One long side of a parallelogram that keeps a robot's tool level. The two pins it joins are 725 mm apart, and that distance must hold to about 0.05 mm, or the tool tilts. Both pins are overhung from the same side, and each carries two sealed ball bearings of 25 x 52 x 15 mm, closed by a cap with a 9 mm spigot. The link is pushed and pulled with 1.7 kN and swings from 30° back to 70° forward of upright. A fixed round housing of 136 mm radius stands beside its path; its centre is 200 mm ahead of the lower pin and 108 mm below it. Leave at least 40 mm between them, so that no finger is trapped. 400 a year.

At 70° forward the line between the pins passes the housing's centre at 200 cos 70° + 108 sin 70° = 170 mm. A straight shank 35 mm deep would leave a gap of only 16 mm. I therefore bow the shank 40 mm to the rear, reached 160 mm from each pin, and the gap stays above 45 mm.

The bow costs bending: 1.7 kN x 40 mm = 68 N m. The shank is an I-section, 35 x 30 mm with an 8 mm web, and sees about 17 MPa. Sand-cast ductile iron gives this bowed shape directly and survives knocks.

Each eye is 42 mm wide: a 3 mm lip, two bearings and the cap's spigot. Its 35 mm radius leaves 9 mm of wall round the bearings. Both eyes are bored from the same side, so one clamping sets the pin distance.

CAD program (CadQuery, mm):

```python
"""Rear link, drawn lying down: the lower pin's axis is Z through the origin, the upper pin is at X = 725, +Y is the rear, and the caps go in from +Z."""

import math
import cadquery as cq

LOWER_ARM = 725
DRAFT = 1.5
EDGE_BREAK = 0.5  # round the machined faces of castings
SEAT_FIT = 0.025
EYE_W = 42
EYE_LIP = 3
EYE_LIP_D = 44
LINK_BEARING = (25, 52, 15)  # 6205-2RS
REAR_LINK = (35, 35, 30, 40)
LINK_WEB, LINK_RIM, BOW_RUN = 8, 5, 160
LEAD_IN = 0.5


def seat_of(bearing):
    return bearing[1] - SEAT_FIT


def outline(points):
    """A face through (x, y, corner radius)."""
    face = cq.Face.makeFromWires(cq.Wire.makePolygon([cq.Vector(x, y, 0) for x, y, r in points], close=True))
    for x, y, r in points:
        if r:
            corner = min(face.Vertices(), key=lambda v: (v.Center() - cq.Vector(x, y, 0)).Length)
            face = face.fillet2D(r, [corner])
    return face


def prism(face, height, draft=DRAFT):
    """The face, at its size on z = 0, drawn up with draft."""
    return cq.Workplane(obj=cq.Solid.extrudeLinear(face, cq.Vector(0, 0, height), draft))


def drafted(r, run):
    """What is left of a cast radius after that run of draft."""
    return r - run * math.tan(math.radians(DRAFT))


def link_casting(length, sizes):
    """An I-section shank that flares into two eyes; it may bow to one side."""
    eye, depth, width, bow = sizes

    def rise(x):
        return bow * min(x / BOW_RUN, 1)

    def plan(inset, start):
        half, flare = depth / 2 - inset, eye + 26
        root = (eye - 2 - inset) + (half - (eye - 2 - inset)) * start / flare
        edges = []
        for way in (-1, 1):
            end = [
                (start, rise(start) + way * root, 3 if inset else 0),
                (flare, rise(flare) + way * half, 70),
                (BOW_RUN, bow + way * half, 300),
            ]
            edges += (end + [(length - x, y, r) for x, y, r in end[::-1]])[::-way]
        return outline(edges)

    # upper half of the shank, with its pocket
    shank = prism(plan(0, 0), width / 2, 3).faces(">Z").edges().fillet(2)
    pocket = (
        prism(plan(LINK_RIM + 1, eye + 3), (width - LINK_WEB) / 2, 8)
        .translate((0, 0, -width / 2))
        .mirror("XY")
    )
    half_link = shank.cut(pocket)

    # upper half of an eye, its machined face chamfered at 45 degrees
    top = EYE_W / 2
    z_break = top - EDGE_BREAK / (1 - math.tan(math.radians(DRAFT)))
    boss = (
        cq.Workplane("XZ")
        .polyline([
            (0, 0),
            (eye, 0),
            (drafted(eye, z_break), z_break),
            (drafted(eye, top) - EDGE_BREAK, top),
            (0, top),
        ])
        .close()
        .revolve(360, (0, 0, 0), (0, 1, 0))
    )
    for x in (0, length):
        half_link = half_link.union(boss.translate((x, 0, 0)))

    return half_link.union(half_link.mirror("XY"))


def link(length, sizes, bearing):
    """Both eyes are bored from +Z, down to a lip."""
    seat = seat_of(bearing)
    return (
        link_casting(length, sizes)
        .copyWorkplane(cq.Workplane("XY", origin=(0, 0, EYE_W / 2)))
        .pushPoints([(0, 0), (length, 0)])
        .cboreHole(EYE_LIP_D, seat, EYE_W - EYE_LIP)
        # the chamfer at the mouth of each seat
        .faces(">Z")
        .edges(cq.selectors.RadiusNthSelector(0))
        .chamfer(LEAD_IN + (bearing[1] - seat) / 2)
    )


result = link(LOWER_ARM, REAR_LINK, LINK_BEARING)
```
